Ten of these are needed a year: two identical halves make a ring that keeps the silicone skin of an android's neck round, under a scarf. The datum is the neck's lower pivot, on the centreline. Flat frame plates stand 28 mm to either side, with M3 threads 7 mm ahead of the pivot, 41 and 55 mm above it. The ring may fill a circle 95 mm across, centred 7 mm ahead. A sleeve of air tubes, 17 mm thick, rises inside with its middle 36 mm ahead. In front, the chin passes over at a height of 54 mm when she nods with her mouth open; at the sides there is room up to 65 mm. The skin drags on the ring as the head turns 45° each way.

The tube sleeve and the chin shape this part. The sleeve reaches 44.5 mm ahead of the pivot. A ring 83 mm across with a 2 mm wall, centred 7 mm ahead, has its inside at 46.5 mm and just clears it, and still leaves room for the skin outside.

The rim stands at 53 mm so that the chin can pass. The upper screw is higher than that, so the wall rises at the side in a rounded ear to 61 mm, where the chin does not come.

I print it in PA12. Each half then has its two screw bosses in one piece with the wall, bridging the gap to the frame plate, with heads sunk on 3 mm floors where the skin cannot catch.

The screws lie on the ring's own middle line, so one half turned round serves the other side. The halves meet with a 0.6 mm gap.

CAD program (build123d, mm):

```python
"""Neck shell."""

import math
from collections import namedtuple
from functools import cache
from build123d import *

X = Vector(1, 0, 0)


def cos(a):
    return math.cos(math.radians(a))


def outline(*corners):
    """A face, counter-clockwise through (u, v): a corner, (u, v, -r): a corner rounded by r, (u, v, r): a lobe of radius r about that point."""
    spots = [(Vector(c[0], c[1]), c[2] if len(c) > 2 else 0) for c in corners]
    normals = []
    for (a, ra), (b, rb) in zip(spots, spots[1:] + spots[:1]):
        turn = math.atan2(b.Y - a.Y, b.X - a.X) - math.acos((max(ra, 0) - max(rb, 0)) / (b - a).length)
        normals.append(Vector(math.cos(turn), math.sin(turn)))
    arcs = []
    for k, (at, r) in enumerate(spots):
        before, after = normals[k - 1], normals[k]
        turn = math.degrees(math.atan2(before.cross(after).Z, before.dot(after)))
        turn = turn % 360 if r > 0 else turn
        middle = before.rotate(Axis.Z, turn / 2)
        if r < 0:
            r = math.copysign(r, turn)
            at = at - middle * (r / cos(turn / 2))
        arcs.append([at + n * r for n in (before, middle, after)])
    edges = []
    for arc, following in zip(arcs, arcs[1:] + arcs[:1]):
        if (arc[0] - arc[2]).length > 1e-6:
            edges.append(Edge.make_three_point_arc(*arc))
        if (arc[2] - following[0]).length > 1e-6:
            edges.append(Edge.make_line(arc[2], following[0]))
    return Face(Wire(edges))


def boss(at, along, d, length, mode=Mode.ADD):
    add(Solid.make_cylinder(d / 2, length, Plane(Vector(at), z_dir=along)), mode=mode)


def bore(at, along, d, depth):
    boss(at, along, d, depth, Mode.SUBTRACT)


CLEAR = {2: 2.4, 2.5: 2.9, 3: 3.4, 4: 4.5, 5: 5.5, 6: 6.6, 8: 9, 10: 11}
HEAD_D = {2: 3.8, 2.5: 4.5, 3: 5.5, 4: 7, 5: 8.5, 6: 10, 8: 13}
SHELL = 2
Pivot = namedtuple("Pivot", "d head head_h key m thread cheek gap tab")
PIVOTS = {  # a bearing in each cheek of a fork, on an ISO 7379 shoulder screw
    12: Pivot(12, 18, 8, 6, 10, 16, 12, 2.5, 22),
    8: Pivot(8, 13, 5.5, 4, 6, 11, 8, 0.5, 19),
    6: Pivot(6, 10, 4.5, 3, 5, 9.5, 6, 0.5, 15),
    4: Pivot(4, 7, 3, 2.5, 3, 7, 4, 0.5, 0),
}
HOUSING_X = 22
WELL_FLOOR = 3


def hollowed(outer, inner, keep, wells, d):
    """A shell between two forms, inside a region, with sunk screws. wells: where each floor bears, and the way out."""
    for at, out in wells:
        boss(at, out, HEAD_D[d] + 4.5, 200)
    add(outer, mode=Mode.INTERSECT)
    add(outer - inner)
    add(keep, mode=Mode.INTERSECT)
    for at, out in wells:
        bore(at, out, CLEAR[d], WELL_FLOOR)
        bore(Vector(at) + out * WELL_FLOOR, out, HEAD_D[d] + 1.5, 200)


NECK_SHELL_D = 83
NECK_SHELL_Z = (30, 53)
NECK_SHELL_SCREWS = (41, 55)
NECK_EAR_FOOT, NECK_EAR_TIP, NECK_EAR_Z = 15, 3, 61  # half widths and top of the ear for its upper screw


def neck_wells():
    return [((HOUSING_X + PIVOTS[6].cheek, 0, z), X) for z in NECK_SHELL_SCREWS]


@cache
def make_neck_shell():
    """One half of the ring that carries the neck's skin under the scarf. The origin lies on the ring's axis, 7 mm ahead of the neck's lower pivot and level with it; X points out to the side and Z up."""
    foot, rim = NECK_SHELL_Z
    side = outline((-60, foot), (60, foot), (60, rim), (NECK_EAR_FOOT, rim, -6), (NECK_EAR_TIP, NECK_EAR_Z, -6), (-NECK_EAR_TIP, NECK_EAR_Z, -6), (-NECK_EAR_FOOT, rim, -6), (-60, rim))
    keep = Solid.extrude(Pos(0.3, 0, 0) * (Plane.YZ * side), X * 60)
    with BuildPart() as part:
        forms = [Rot(0, 0, 180) * Solid.make_cylinder(NECK_SHELL_D / 2 - wall, 100) for wall in (0, SHELL)]
        hollowed(*forms, keep, neck_wells(), 3)
    return part.part


result = make_neck_shell()
```
